A cover for the rear opening of a robot joint, taken off only for service. It shuts out dust and splashes and takes knocks from passing totes.

Positions are from the barrel axis (z) and the plane of the side port (z = 0, port at 0°):
- The barrel is 150 mm across. Its rim crosses the axis at z = 49 and rises 19° toward the port, whose blend with the barrel draws the rim out by about 4 mm at 0°.
- A foam gasket on the rim needs a 2 mm gap and must not show.
- Three posts with M3 threads stand at radius 63: at 60° and 300° with tops at z = 69.6, at 180° at z = 57.6. They carry the lid; screw heads are 5.5 mm across, each with a captive rubber ring under it that seals the hole.
- Leads near the axis rise to z = 70.
- Screws are tightened to 0.4 N m.
- Hand-safe edges; 6,000 a year.

PC-ABS takes knocks at a thin wall, and 6,000 lids a year justify an injection mould. The wall is 2.4 mm. The crown stands at z = 79 on the axis, which leaves 6.6 mm over the leads. Its edge is rounded by 14 mm, enough for the small rounds at the ends of the pocket floors to lie wholly on it.

The sides lean in by about 1.4°, so the lid leaves the mould along the barrel axis. The screw pockets are 7.5 mm wide and open at the top and side, with 2° of draft, so they need no slides. Their floors' corners are rounded by 0.6 mm, which leaves 6.3 mm flat for the 5.5 mm screw heads. Their 2 mm floors rest on the posts. The posts, not the foam, therefore set the lid's height, and tightening cannot crush the gasket.

A rebate keeps the 2 mm gasket gap. Outside it a skirt of about 1.1 mm reaches down to 0.5 mm above the rim and hides the foam. A low bead runs round the rim.

Left sharp, the skirt's lower outer edge would meet the hand at only 67° opposite the port, so it is rounded by at least 0.5 mm all round. The mould parts along the top of this round.

The screw pockets break through the crown and side nearly square, and sharp edges there would not be hand-safe. They are therefore rounded by 0.5 mm all along.

The part in CadQuery (millimetres):

```python
"""Large lid."""

from math import atan2, cos, radians, sin, tan
import cadquery as cq

CLEAR = {2: 2.4, 2.5: 2.9, 3: 3.4, 4: 4.5, 5: 5.5, 6: 6.6, 8: 8.5}

# The z axis runs from the output to the lid; the side port lies along +x.
r = 75  # barrel
rim = (49, 19)  # rear opening: height on the axis, slant
top = (79, 9, 14)  # lid: height on the axis, tilt, edge radius
board_z = 25
post_r = 63
lid_posts = (25, 13, 25)

LID_WALL, LID_NOSE, LID_BEAD, LID_SEAT, LID_RECESS = 2.4, 2, (1.3, 4.5), 2, 7.5
LID_GAP = 0.5
LID_FOOT = 0.85  # round of the skirt's foot, which the slant tightens to 0.5 opposite the port
LID_EDGE, LID_CORNER = 0.5, 0.6  # rounds of the screw pockets: outer edges, corners of the floor
GASKET_GAP = 2
POST_ANGLES = (60, 180, 300)
BOARD_POST = 15
BOARD = 1.6
CARRIER = 3

reader_z = board_z + BOARD + BOARD_POST + CARRIER
slant = radians(rim[1])
rim_plane = cq.Plane(origin=(0, 0, rim[0]), xDir=(cos(slant), 0, sin(slant)), normal=(-sin(slant), 0, cos(slant)))


def round_corner(half, corner, edge):
    place = cq.Vector(*corner)
    vertex = min(half.Vertices(), key=lambda v: (v.Center() - place).Length)
    return half.fillet2D(edge, [vertex])


def section(points):
    """Half section of a round piece from (radius, z) corners; a third number rounds the corner."""
    outline = cq.Workplane("XY").polyline([p[:2] for p in points]).close()
    half = cq.Face.makeFromWires(outline.val())
    for x, z, edge in (p for p in points if len(p) == 3):
        half = round_corner(half, (x, z), edge)
    return half


def slanted(half, angle):
    """A round body, drawn out a little toward the port and sheared up toward it."""
    shift, slope = LID_NOSE / 2, tan(radians(angle))
    stretch = 1 + shift / r
    upright = half.rotate(cq.Vector(0, 0, 0), cq.Vector(1, 0, 0), 90)
    body = cq.Solid.revolve(upright, 360, cq.Vector(0, 0, 0), cq.Vector(0, 0, 1))
    matrix = cq.Matrix([[stretch, 0, 0, shift], [0, 1, 0, 0], [slope * stretch, 0, 1, slope * shift], [0, 0, 0, 1]])
    return cq.Workplane(obj=body.transformGeometry(matrix))


def lid_dome(inset):
    height, tilt, edge = top
    crown, corner = (0, height - inset), (r - 1.5 - inset, height - r / 16 - inset)
    half_angle = atan2(crown[1] - corner[1], corner[0])
    crown_r = corner[0] / sin(2 * half_angle)
    middle = (crown_r * sin(half_angle), crown[1] - crown_r * (1 - cos(half_angle)))
    outline = (
        cq.Workplane("XY")
        .moveTo(0, 0)
        .lineTo(r + 0.3 - inset, 0)
        .lineTo(*corner)
        .threePointArc(middle, crown)
        .close()
    )
    half = round_corner(cq.Face.makeFromWires(outline.val()), corner, edge - inset)
    return slanted(half, tilt)


def lid_seats():
    """Where the lid lies on its three posts, with x pointing outward."""
    return [
        cq.Location((0, 0, 0), (0, 0, 1), angle) * cq.Location((post_r, 0, reader_z + post))
        for angle, post in zip(POST_ANGLES, lid_posts)
    ]


def cut_notches(body, seats, width):
    tool = (
        cq.Workplane("XY")
        .center(10, 0)
        .slot2D(20 + width, width)
        .extrude(25, taper=-2)
        .faces("<Z")
        .edges()
        .fillet(LID_CORNER)
    )
    for seat in seats:
        body = body.cut(cq.Workplane(obj=tool.val().moved(seat)))
    return body


def lid_skin():
    base, (proud, high) = rim[0] + LID_GAP + 0.3, LID_BEAD
    foot = rim[0] + LID_GAP / cos(slant)

    # the dome ends inside the bead's body, which reaches down to the foot
    above = cq.Workplane(rim_plane).workplane(offset=LID_GAP + 0.5).rect(4 * r, 4 * r).extrude(2 * r)
    bead = section([
        (0, foot),
        (r + proud + 0.1, foot, LID_FOOT),
        (r + proud - 0.2, base + high - 0.5, 2),
        (r - 8, base + high + 1),
        (0, base + high + 1),
    ])
    skin = lid_dome(0).intersect(above).union(slanted(bead, rim[1]))

    seats = lid_seats()
    skin = cut_notches(skin, [seat * cq.Location((0, 0, LID_SEAT)) for seat in seats], LID_RECESS)

    edges = skin.edges().vals()
    rims = []
    for seat in seats:
        place = (seat * cq.Location((-LID_RECESS / 2, 0, LID_SEAT + 8))).toTuple()[0]
        point = cq.Vertex.makeVertex(*place)
        rims.append(min(edges, key=lambda e: e.distance(point)))
    skin = skin.newObject(rims).fillet(LID_EDGE)  # from the crown, each round runs on along its pocket's whole outer edge

    screw = cq.Workplane("XY").circle(CLEAR[3] / 2).extrude(LID_SEAT)
    for seat in seats:
        skin = skin.cut(cq.Workplane(obj=screw.val().moved(seat)))
    return skin


def lid_room():
    """The hollow, with the rebate that hides the gasket."""
    seat = rim[0] + GASKET_GAP / cos(slant)
    rebate = section([(0, seat - 4), (r + 0.3, seat - 4), (r + 0.15, seat), (0, seat)])
    room = lid_dome(LID_WALL).union(slanted(rebate, rim[1]))
    return cut_notches(room, lid_seats(), LID_RECESS + 3.5)


result = lid_skin().cut(lid_room())
```
